Behind the contacts of one pole of a 690 V air circuit breaker, this half housing closes two arc cells at x=±63; x runs from the pole's centreline, y back from the joint with the front half (grooved 5.2 deep at x=±120.3–123.2 and z=69.6–73.4), z up from the breaker's feet, in mm. Copper bars 80×25.4 leave each cell at z=95 and 225, their 92 mm shoulders bearing inside at y=27 and 42; a current sensor 104 wide and 19 deep fills z=50–121 from y=32, M6 screws hold connecting strips at x=0, z=120.4/250.4, and frame sheets touch at y=54. Sleeved bolts, M10 at x=0, z=162.5/330 and M6 at x=±118, z=150/164/292/306, plus M6 at x=±100, z=30, resist 10 bar of gas and 16 kN from carriers pivoting on 8 mm pins at y=0, z=120; the base is at z=13, chutes hang from screwed lids at z=360, and 4,000 are needed yearly.

Two live bars per cell pass through this wall while gas pushes on it, so it is pressed in SMC: insulating, heat-resistant and able to form ribs, windows and bolt seats in one stroke.

The wall stands at two depths. Round the lower bars it is only 5 mm thick, between shoulder and sensor, and the hollow behind is 22 mm deep, so the 19 mm sensor lies inside the outline. Above, it is 12 mm thick, with panels sunk 4 mm that leave ribs outside. Further ribs, 5 mm deep, stiffen the cells' side walls.

A tongue 2.5 mm thick and 5 mm high runs up both sides, with gaps at the bolts, and along the floor. It locks the walls to the front half and blocks a straight path for gas. The seats for the bolt sleeves go 20 mm past the joint, which lengthens the path from a cell to the steel bolts. The heads of the M6 at x=±118 bear in notches 4.5 mm deep. Deep faces have 0.6° of draft.

The part in CadQuery (millimetres):

```python
"""Rear case. Ribbed against the arc's pressure; the sensors lie in the hollow behind its lower wall.
Here y = 0 is the front of the front half, so the joint lies at y = 80 and the back at y = 134; x and z are the brief's."""

import math
import cadquery as cq


def about(x, z, wide, high):
    return x - wide / 2, x + wide / 2, z - high / 2, z + high / 2


def grown(rect, by):
    return rect[0] - by, rect[1] + by, rect[2] - by, rect[3] + by


def slope(angle):
    return math.tan(math.radians(angle))


SHEET = 3.04
DRAFT = 1
DEEP_DRAFT = 0.6
CLEAR = {3: 3.4, 4: 4.5, 5: 5.5, 6: 6.6, 8: 9, 10: 11}
PILOTS = {2.9: 2.3, 3.5: 2.8, 4.2: 3.3}  # for thread-forming screws
INSERTS = {5: (8, 14), 6: (10, 14), 8: (14, 23)}  # self-tapping, of steel: across, long
INSERT_PILOTS, CHIP_ROOM = {5: 7.2, 6: 9, 8: 12.7}, 3
SIDES = (-1, 1)
TOP = 377
REAR_Y = 134
BASE_Z = 10
BASE_TOP = BASE_Z + SHEET
STRAP_STUD = (115, 330)
CELL_PITCH = 126
PAIR_X = [s * CELL_PITCH / 2 for s in SIDES]
CASE_HALF, CELL_HALF, PLINTH_HALF, CASE_Z, CASE_WALL = 125.8, 52, 57.5, (BASE_TOP, 360), 5
SPLIT_Y, FRONT_WALL_Y, REAR_WALL_Y, SENSOR_Y = 80, 12, 122, 112
PLINTH_TOP = 67
CELL_FLOOR_Z = 76
SENSOR_ROOF_Z = 128
REAR_STEP_Z = 140
BOSS_D = 16
RIB_X, HAUNCH, RIBS_Z = 47, 2.5, [(136, 172), (244, 256), (284, 314), (346, 362)]  # along both side walls of a cell
PANEL_X, PANEL_DEEP = (2.5, 44), 4  # between the outside ribs
REAR_PANELS_Z = [(146, 173), (178, 205), (245, 273), (278, 305), (310, 336)]
CORE_W, CORES_Z = 9, [(82, 111), (116, 149), (176, 193), (198, 232), (237, 257), (262, 288), (293, 317), (342, 350)]  # in the wall between the cells
TONGUE_X, TONGUE_Z, TONGUE_T, TONGUE_HIGH, GROOVE_PLAY = 123, (70.75, 357), 2.5, 5, 0.2
TIE_TOP, TIE_MIDDLE, TIE_FEET = (0, STRAP_STUD[1]), (0, 162.5), [(-100, 30), (100, 30)]
TIE_PLATES, TIE_PLATE, RIM_PAIR, RIM_SEAT_Y = [(s * 118, z) for s in SIDES for z in (157, 299)], (13, 27), 14, REAR_Y - 4.5
CENTRE_TIES, RIM_TIES = [TIE_MIDDLE, TIE_TOP], [(x, z + s * RIM_PAIR / 2) for x, z in TIE_PLATES for s in SIDES]
CENTRE_SLEEVE = (14.287, 14.5, 99.5)
RIM_SLEEVE = (9.525, 9.6, 93.2)
SLEEVE_SEAT = 20
SADDLE_X = 51
SADDLE_HIGH = 22
PAD_W = 80
PAD_T = 25.4
LOWER_Z = 95
UPPER_Z = 225
STRIPS_Z = [z + PAD_T for z in (LOWER_Z, UPPER_Z)]
PIVOT = (SPLIT_Y, 120)
PIVOT_PIN_D = 8
PIVOT_PIN_LONG = 14
CHEEK_X = (40.7, 50)
LID_LIP, LID_LIP_T, LID_LIP_HIGH = (-53, 53, FRONT_WALL_Y / 2, (REAR_WALL_Y + REAR_Y) / 2), 4.2, 5  # its middle line
CHUTE_SCREWS = [(s * 30, y) for y in LID_LIP[2:] for s in SIDES]  # 10 bar in the cell pull on each with 2.6 kN
SENSOR_SCREWS = [(-42, 57), (42, 57)]
SENSOR_LEAD_Z = 57


def front(y=0):
    """Sketches on it are (x, z), and rise toward the operator."""
    return cq.Workplane("XZ", origin=(0, y, 0))


def side(x=0):
    return cq.Workplane("YZ", origin=(x, 0, 0))


def level(z=0):
    return cq.Workplane("XY", origin=(0, 0, z))


def blocks(plane, spans, amount, angle=DRAFT, r=0):
    """Rectangles, extruded so that they narrow as they go."""
    sketch = cq.Sketch()
    for left, right, bottom, top in spans:
        sketch = sketch.push([((left + right) / 2, (bottom + top) / 2)]).rect(abs(right - left), abs(top - bottom)).reset()
    if r:
        sketch = sketch.vertices().fillet(r).reset()
    return plane.placeSketch(sketch).extrude(amount, taper=angle)


def pegs(plane, d, centres, amount, angle=DRAFT):
    """Discs, extruded so that they narrow as they go."""
    return plane.pushPoints(centres).circle(d / 2).extrude(amount, taper=angle)


def cell_rooms(half, bottom, top):
    return [(x - half, x + half, bottom, top) for x in PAIR_X]


def in_both_cells(places):
    return [(cell + x, other) for cell in PAIR_X for x, other in places]


def beside_links(*spans):
    """These rectangles on both sides of each cell's middle."""
    return [(x + s * left, x + s * right, low, high) for x in PAIR_X for s in SIDES for left, right, low, high in spans]


REAR_CELL = [(SPLIT_Y, 0), (SENSOR_Y - CASE_WALL, 0), (SENSOR_Y - CASE_WALL, REAR_STEP_Z), (REAR_WALL_Y, REAR_STEP_Z + 1), (REAR_WALL_Y, TOP), (SPLIT_Y, TOP)]


def cell_hollows():
    """The two cells, and the cores in the wall between them; those in line with an insert stop short of it."""
    deep = REAR_Y - SPLIT_Y
    cores = [(-CORE_W / 2, CORE_W / 2, *span) for span in CORES_Z]
    short = [core for core in cores if core[2] < STRIPS_Z[1] < core[3]]
    long = [core for core in cores if core not in short]
    profile = (
        side(-CASE_HALF).polyline(REAR_CELL).close().extrude(2 * CASE_HALF)
        .edges(cq.selectors.BoxSelector((-1, SENSOR_Y - CASE_WALL - 0.5, REAR_STEP_Z - 0.5), (1, REAR_WALL_Y + 0.5, REAR_STEP_Z + 1.5)))
        .fillet(2)
    )
    return (
        blocks(front(SPLIT_Y), cell_rooms(CELL_HALF, CELL_FLOOR_Z, TOP + 5) + long, -deep, DEEP_DRAFT, r=3)
        .union(blocks(front(SPLIT_Y), short, -(deep - INSERTS[6][1] - CHIP_ROOM - 9), DEEP_DRAFT, r=3))
        .intersect(profile)
    )


def lid_groove():
    """Round a cell, on the line of the lid's screws, which stand in its gaps."""
    half, deep = LID_LIP_T / 2 + GROOVE_PLAY, LID_LIP_HIGH + GROOVE_PLAY
    gaps = [about(x, y, 14 - 2 * GROOVE_PLAY, 3 * half) for x, y in CHUTE_SCREWS]
    return (
        blocks(level(CASE_Z[1]), [grown(LID_LIP, half)], -deep, r=4 + half)
        .cut(blocks(level(CASE_Z[1]), [grown(LID_LIP, -half)], -deep, -DRAFT, r=4 - half))
        .cut(blocks(level(CASE_Z[1]), gaps, -deep, -DRAFT))
    )


def case_half():
    """The block from the joint to the rear, less its two cells. Saddles trap the carriers' pivot pins, ribs stiffen the side walls and carry the bolts,
    and the top is flat, with a groove for each lid."""
    deep = REAR_Y - SPLIT_Y
    lean = deep * slope(DEEP_DRAFT)
    saddle = (SADDLE_X - lean, CELL_HALF + 2, PIVOT[1] - SADDLE_HIGH / 2, PIVOT[1] + SADDLE_HIGH / 2)
    ribs = [grown((RIB_X, CELL_HALF + 1, *span), lean) for span in RIBS_Z]
    haunches = [grown(rect, HAUNCH) for rect in ((CELL_HALF, CELL_HALF + 2.5, RIBS_Z[0][1] - 10, CASE_Z[1] - 10), *((RIB_X, CELL_HALF + 2.5, *span) for span in RIBS_Z))]
    body = (
        blocks(front(SPLIT_Y), [(-CASE_HALF, CASE_HALF, CASE_Z[0], CASE_Z[1] + 8)], -deep, DEEP_DRAFT, r=2)
        .cut(cell_hollows())
        .union(blocks(front(REAR_Y), beside_links(saddle, *ribs), deep, DEEP_DRAFT))
        .union(blocks(front(REAR_Y), [grown(about(*TIE_TOP, CELL_PITCH - 2 * RIB_X - 4, 20), lean)], deep, DEEP_DRAFT, r=2))
    )
    for haunch in haunches:
        body = body.union(blocks(front(REAR_WALL_Y), beside_links(haunch), HAUNCH, 45))
    body = body.cut(level(CASE_Z[1]).box(4 * CASE_HALF, 4 * REAR_Y, 50, centered=(True, True, False)))
    groove, pin_half = lid_groove(), CHEEK_X[0] + PIVOT_PIN_LONG + 1
    for x in PAIR_X:
        body = body.cut(groove.translate((x, 0, 0)))
        body = body.cut(side(x - pin_half).pushPoints([PIVOT]).circle((PIVOT_PIN_D + 0.2) / 2).extrude(2 * pin_half))
    return body


def tongues():
    """Up both outer walls, from bolts to bolts, and along the floor: they lock the walls together and keep arc gas in."""
    ends = [TONGUE_Z[0], *(z + s * RIM_PAIR for _, z in TIE_PLATES[:2] for s in SIDES), TONGUE_Z[1]]
    runs = [(x, x + TONGUE_T, low, high) for x in (-TONGUE_X, TONGUE_X - TONGUE_T) for low, high in zip(ends[::2], ends[1::2])]
    floor = (-TONGUE_X, TONGUE_X, TONGUE_Z[0], TONGUE_Z[0] + TONGUE_T)
    return blocks(front(SPLIT_Y), runs, TONGUE_HIGH).union(blocks(front(SPLIT_Y), [floor], TONGUE_HIGH))


# Notches in the case's edges, for the bolts' heads
rim_seats = [grown(about(x + math.copysign(3, x), z, TIE_PLATE[0] + 6, TIE_PLATE[1]), 0.3) for x, z in TIE_PLATES]
panels = beside_links(*[(*PANEL_X, *row) for row in REAR_PANELS_Z])

wall_y = SENSOR_Y - CASE_WALL
strips = [(0, z) for z in STRIPS_Z]
part = (
    case_half()
    .cut(blocks(front(SPLIT_Y), cell_rooms(PLINTH_HALF, CASE_Z[0] + CASE_WALL, PLINTH_TOP), SPLIT_Y - wall_y, r=3))
    .cut(blocks(front(REAR_Y), [(CASE_WALL - CASE_HALF, CASE_HALF - CASE_WALL, CASE_Z[0] + CASE_WALL, SENSOR_ROOF_Z)], REAR_Y - SENSOR_Y, r=3))
    .cut(blocks(front(REAR_Y), panels, PANEL_DEEP, 3, r=3))
    .cut(blocks(front(REAR_Y), rim_seats, REAR_Y - RIM_SEAT_Y, r=2))
    .union(blocks(front(SENSOR_Y), [(-2.5, 2.5, CASE_Z[0] + 2, REAR_STEP_Z - 2)], SENSOR_Y - REAR_Y))
    .union(pegs(front(SENSOR_Y), BOSS_D + 0.5, TIE_FEET, SENSOR_Y - REAR_Y))
    .union(pegs(front(SENSOR_Y), BOSS_D + 4, strips[:1], SENSOR_Y - REAR_Y))
    .union(pegs(front(wall_y), BOSS_D + 1, TIE_FEET, wall_y - SPLIT_Y))
    .union(pegs(front(wall_y), 10, in_both_cells(SENSOR_SCREWS), 12))
    .union(tongues())
    .cut(blocks(front(REAR_Y), [about(x, UPPER_Z, PAD_W + 0.6, PAD_T + 0.5) for x in PAIR_X], REAR_Y - REAR_WALL_Y, DEEP_DRAFT))
    .cut(blocks(front(SENSOR_Y), [about(x, LOWER_Z, PAD_W + 0.5, PAD_T + 0.4) for x in PAIR_X], CASE_WALL, DEEP_DRAFT))
    .cut(pegs(front(SENSOR_Y), 12, in_both_cells([(0, SENSOR_LEAD_Z)]), CASE_WALL))
    .cut(pegs(front(REAR_Y), CLEAR[6] + 1, TIE_FEET, REAR_Y - SPLIT_Y, DEEP_DRAFT))
)
for d, (_, hole, _), ties in ((10, CENTRE_SLEEVE, CENTRE_TIES), (6, RIM_SLEEVE, RIM_TIES)):
    part = part.cut(pegs(front(REAR_Y), CLEAR[d] + 0.7, ties, REAR_Y - SPLIT_Y, DEEP_DRAFT))
    part = part.cut(pegs(front(SPLIT_Y), hole + 0.5, ties, -SLEEVE_SEAT, DEEP_DRAFT))

corner = [(REAR_Y - SHEET, CASE_Z[0]), (REAR_Y, CASE_Z[0]), (REAR_Y, CASE_Z[0] + SHEET)]
result = (
    part
    .cut(side(-CASE_HALF).polyline(corner).close().extrude(2 * CASE_HALF))
    .cut(pegs(front(SENSOR_Y), PILOTS[4.2], in_both_cells(SENSOR_SCREWS), 14, 0))
    .cut(pegs(front(REAR_Y), INSERT_PILOTS[6], strips, INSERTS[6][1] + CHIP_ROOM, 0))
    .cut(pegs(level(CASE_Z[1]), INSERT_PILOTS[5], in_both_cells(CHUTE_SCREWS[2:]), -(INSERTS[5][1] + CHIP_ROOM), 0))
)
```
